Design the plate that joins a stepper motor to the end of a slide's beam and takes the lead screw's thrust: 100 N in work, 435 N in a jam, always away from the beam. The datum is the screw's axis and the beam's end face.

The motor has four M3 holes, 4.5 deep, on a 31 mm square, a pilot 22 x 2 and a 5 mm shaft; its body is 42.3 square. The beam's top is 14 mm below the axis. Its end has two M5 threads, 10 mm to each side and 26.5 below, and two 6 mm rods that stand out 2.2 mm, 19.5 to each side and 18.5 below. A thrust bearing, 12 mm across and 4 thick, must end 1 mm outside the plate, against a coupling. The base, 34 mm below the axis, must not be touched. Room above it: 90 x 70 high; 1,500 a year.

The two lower motor screws sit 15.5 mm below the axis, behind the beam's end. Their heads must therefore be sunk in the inner face, and the motor goes on before the plate does.

I mill the plate from 6061-T6 bar, 8 mm thick and 56 wide, ending 0.5 mm above the base. A 3 mm deep seat leaves 1 mm of the thrust bearing outside. It is 12.5 mm wide, so that the motor's pilot in its 22.05 seat alone centres the shaft. Between the two seats 2.5 mm of metal remains, and a jam shears it with 435 / (π x 12 x 2.5) = 4.6 MPa.

The rods' ends place the plate: one enters a 6.04 hole, the other a slot 6.8 long that forgives their spacing. The lower motor screws' counterbores cut into these holes, so they are 5.5 deep, which keeps the heads 0.3 mm below the rods' ends.

CAD program (OpenSCAD, mm):

```openscad
// Motor plate.

$fn = 96;
eps = 0.01;

CLEAR_D3 = 3.4;
CLEAR_D5 = 5.5;
CBORE_D3 = 6.5;
CBORE_D5 = 10;
CORE_PITCH = 20;
CORE_Z = 7.5;
ROD_D = 6;
ROD_Y = 19.5;
ROD_Z = 15.5;
AXIS_Z = 34;
PLATE_T = 8;
PLATE_CORNER = 2;
PLATE_LIFT = 0.5;  // only the beam lies on the base
MOTOR_PLATE_W = 56;
MOTOR_PLATE_H = 62;
PLATE_SINK = 5;  // counterbore depths
MOTOR_SINK = 5.5;
PLATE_HOLES = [for (s = [-1, 1]) [s * CORE_PITCH / 2, CORE_Z - AXIS_Z]];
DOWEL_D = ROD_D + 0.04;  // a hole for the near rod, a slot for the far one
DOWEL_SLOT_L = ROD_D + 0.8;
DOWEL_SINK = 2.5;
THRUST_D = 12;
THRUST_SEAT_D = THRUST_D + 0.5;
THRUST_SINK = 3;
SHAFT_HOLE_D = 7;
MOTOR_PITCH = 31;
PILOT_D = 22;
PILOT_H = 2;
PILOT_SEAT_D = PILOT_D + 0.05;
PILOT_SINK = PILOT_H + 0.5;
MOTOR_HOLES = [for (i = [-1, 1], j = [-1, 1]) [i * MOTOR_PITCH / 2, j * MOTOR_PITCH / 2]];

// A hole through the plate, down from z = 0, with its counterbore at the top.
module counterbore_hole(d, cbore_d, sink) {
    translate([0, 0, -PLATE_T - eps])
        cylinder(d = d, h = PLATE_T + 2 * eps);
    translate([0, 0, -sink])
        cylinder(d = cbore_d, h = sink + eps);
}

module plate_outline(width, height) {
    bottom = PLATE_LIFT - AXIS_Z;
    top = height - AXIS_Z;
    polygon([
        [-width / 2, bottom],
        [width / 2, bottom],
        [width / 2, top - PLATE_CORNER],
        [width / 2 - PLATE_CORNER, top],
        [-width / 2 + PLATE_CORNER, top],
        [-width / 2, top - PLATE_CORNER]
    ]);
}

// An end plate about the screw's axis: the beam meets it at z = 0, y is up, and near is the sign of x at the near rod.
module plate_blank(width, height, near) {
    difference() {
        linear_extrude(PLATE_T)
            plate_outline(width, height);
        for (p = PLATE_HOLES)
            translate([p[0], p[1], PLATE_T])
                counterbore_hole(CLEAR_D5, CBORE_D5, PLATE_SINK);
        translate([0, 0, -eps])
            linear_extrude(DOWEL_SINK + eps) {
                translate([near * ROD_Y, ROD_Z - AXIS_Z])
                    circle(d = DOWEL_D);
                translate([-near * ROD_Y, ROD_Z - AXIS_Z])
                    hull()
                        for (s = [-1, 1])
                            translate([s * (DOWEL_SLOT_L - DOWEL_D) / 2, 0])
                                circle(d = DOWEL_D);
            }
    }
}

difference() {
    plate_blank(MOTOR_PLATE_W, MOTOR_PLATE_H, 1);
    translate([0, 0, PLATE_T])
        counterbore_hole(SHAFT_HOLE_D, PILOT_SEAT_D, PILOT_SINK);  // NEMA 17 mount
    translate([0, 0, -eps])
        cylinder(d = THRUST_SEAT_D, h = THRUST_SINK + eps);
    rotate([180, 0, 0])
        for (p = MOTOR_HOLES)
            translate(p)
                counterbore_hole(CLEAR_D3, CBORE_D3, MOTOR_SINK);
}
```
